This hood covers the place where a motor's power cable splits into its cores. Datum: motor's flat top z = 0; y = 0 at the hood's front edge, running rearward; x across.

- The flat is 20.8 mm wide. A 1.5 mm rubber pad on it must end up squeezed to 1.2 mm.
- M2 threads in the motor at x/y 7.6/6 and −7.6/19.5.
- The 6.6 mm cable enters from the front, centre at z 5, through a grommet with an 8.5 mm wide neck.
- A metal sleeve on the cable, 7.9 mm square, lies at y 3.8 to 6.3. It must be held against pull, push and twist.
- An earth screw at y 13.2 stands 3 mm high; three cores drop into the motor at y 22.6.
- A second flexible lead comes over the hood from behind.
- Height limit 15 mm; flame-retardant; 20,000 a year.

PBT-GF30 V0 meets the flame requirement and stays stiff enough to press a seal, and moulding forms the cable pocket at no extra cost. Walls are 1.25 mm.

The body is 25.5 mm long, 19.5 mm wide and 9.3 mm high above the pad. Its rear slopes down to 4 mm, so the second lead rides up over it without an edge to catch on.

Two feet reach 1.2 mm below the rim and stop on the motor, which sets the pad's squeeze at 20% however hard the screws are tightened. The screws stand on a diagonal to spread that pressure, with their heads sunk in side pockets on 1.4 mm seats.

The front wall has an arch of 4.1 mm radius that grips the grommet's neck. Behind it, 1 mm ribs form a pocket 8.3 mm wide and 2.9 mm long round the sleeve. The room, pocket and arch widen towards the rim, so one core forms all three.

The model, in CadQuery:

```python
"""Power hood. z = 0 is its rim, 1.2 mm above the motor's flat top; x and y are as in the brief."""

import math
import cadquery as cq

MOULD_DRAFT = 1
POWER_HOOD = dict(length=25.5, high=9.3, shoulder=3, back=4, run=8, screws=((7.6, 6), (-7.6, 19.5)))
HOOD_W, HOOD_TOP_W, HOOD_DRAFT, HOOD_R, HOOD_EDGE_R, HOOD_SEAT_T, HOOD_POCKET_R = 19.5, 10.8, 3, 2, 0.4, 1.4, 2.15
HOOD_WALL, HOOD_INSIDE_R, HOOD_BOSS_R, HOOD_FOOT_R, HOOD_HOLE = 1.25, 0.5, 3.3, 1.9, 2.2  # the far screws stand on the diagonal, so that a hood presses its pad evenly
PAD_FITTED = 1.2
CABLE_H = 3.8
ARCH_R = 4.1
POWER_D = 6.6
ANCHOR_AT = 3.8
ANCHOR_L = 2.5
ANCHOR_WALL = 0.65
ANCHOR_PLAY = 0.2
RIB_T = 1
RIB_DRAFT = 0.6


def lean(height, angle):
    """How far a face with that draft leans over that height."""
    return height * math.tan(math.radians(angle))


def hood_block(length, high, shoulder, back, run, screws, edge_r, wall=0):
    """A hood's faceted body; with wall, the room inside it."""
    side = [(HOOD_W / 2 + lean(high, HOOD_DRAFT), -high), (HOOD_W / 2 - lean(shoulder, HOOD_DRAFT), shoulder), (HOOD_TOP_W / 2, high)]
    ends = [(-lean(high, HOOD_DRAFT), -high), (length + lean(high, HOOD_DRAFT), -high), (length - lean(back, HOOD_DRAFT), back), (length - run - 1, high + (high - back) / run), (lean(high + 1, HOOD_DRAFT), high + 1)]
    across = cq.Workplane("XZ", origin=(0, -1, 0)).polyline(side + [(-x, z) for x, z in side[::-1]]).close()
    along = cq.Workplane("YZ").polyline(ends).close()
    if wall:
        across, along = across.offset2D(-wall), along.offset2D(-wall)
    across = across.extrude(-length - 2).edges("|Y").filter(lambda e: e.Center().z > 0).fillet(HOOD_R - wall)
    along = (
        along.extrude(HOOD_W, both=True)
        .edges("|X")
        .filter(lambda e: 0 < e.Center().z < back + 0.01)
        .fillet(HOOD_R - wall)
    )
    above_rim = cq.Workplane("XY").box(3 * HOOD_W, 3 * length, 2 * high, centered=(True, True, False))
    return (
        across.intersect(along)
        .intersect(above_rim)
        .edges("(not (|X or |Y)) or (|X and >Z)")  # all round the front and the back, but not at the rim
        .fillet(edge_r)
    )


def side_slots(size, radius, z=0):
    """Round each screw a slot that runs out through the nearer side."""
    return (
        cq.Workplane("XY", origin=(0, 0, z))
        .pushPoints([(x + math.copysign(HOOD_BOSS_R, x), y) for x, y in size["screws"]])
        .slot2D(2 * HOOD_BOSS_R + 2 * radius, 2 * radius)
        .extrude(size["high"], taper=-MOULD_DRAFT)
    )


def hood_outside(size):
    """The solid hood with its screw pockets, and the two feet that stop on the housing."""
    at_screws = cq.Workplane("XY").pushPoints(size["screws"])
    feet = at_screws.circle(HOOD_FOOT_R).extrude(-PAD_FITTED)
    holes = cq.Workplane("XY").pushPoints(size["screws"]).circle(HOOD_HOLE / 2).extrude(size["high"], both=True)
    return (
        hood_block(**size, edge_r=HOOD_EDGE_R)
        .union(feet)
        .cut(side_slots(size, HOOD_POCKET_R, HOOD_SEAT_T))
        .cut(holes)
    )


def anchor_side(cable_d):
    return cable_d + 2 * ANCHOR_WALL


def cable_way(radius, draft, y=0):
    """Seen from the front: an opening that is round over the cable, and widens down to the rim."""
    slope = lean(CABLE_H, draft)
    return (
        cq.Workplane("XZ", origin=(0, y, 0))
        .moveTo(-radius - slope, 0)
        .lineTo(radius + slope, 0)
        .lineTo(radius, CABLE_H)
        .threePointArc((0, CABLE_H + radius), (-radius, CABLE_H))
        .close()
    )


def anchor_ribs(size, cable_d):
    """A box round the cable's anchor, slotted for the jacket; on one side it runs into the screw boss."""
    wide, long = anchor_side(cable_d) + 2 * ANCHOR_PLAY, ANCHOR_L + 2 * ANCHOR_PLAY
    boss = math.copysign(HOOD_W / 4, min(size["screws"], key=lambda screw: screw[1])[0])
    outline = cq.Sketch().rect(wide + 2 * RIB_T + HOOD_W / 2, long + 2 * RIB_T).vertices().fillet(RIB_T).reset()
    inside = cq.Sketch().rect(wide, long).vertices().fillet(1.5 * ANCHOR_PLAY).reset()
    ribs = (
        cq.Workplane("XY", origin=(boss, ANCHOR_AT + ANCHOR_L / 2, 0))
        .placeSketch(outline)
        .extrude(size["high"], taper=-RIB_DRAFT)
    )
    pocket = (
        cq.Workplane("XY", origin=(0, ANCHOR_AT + ANCHOR_L / 2, 0))
        .placeSketch(inside)
        .extrude(size["high"], taper=RIB_DRAFT)
    )
    return ribs.cut(pocket).cut(cable_way(cable_d / 2 + 0.05, RIB_DRAFT).extrude(-size["length"]))


def hood_room(size, cable_d):
    """What the hood's core takes out: the room between the screw bosses and the ribs, and the arch in the front wall."""
    return (
        hood_block(**size, edge_r=HOOD_INSIDE_R, wall=HOOD_WALL)
        .cut(side_slots(size, HOOD_BOSS_R))
        .cut(anchor_ribs(size, cable_d))
        .union(cable_way(ARCH_R, MOULD_DRAFT, y=-1).extrude(-HOOD_WALL - 1.5))
    )


size = POWER_HOOD
cable_d = POWER_D

result = hood_outside(size).cut(hood_room(size, cable_d))
```
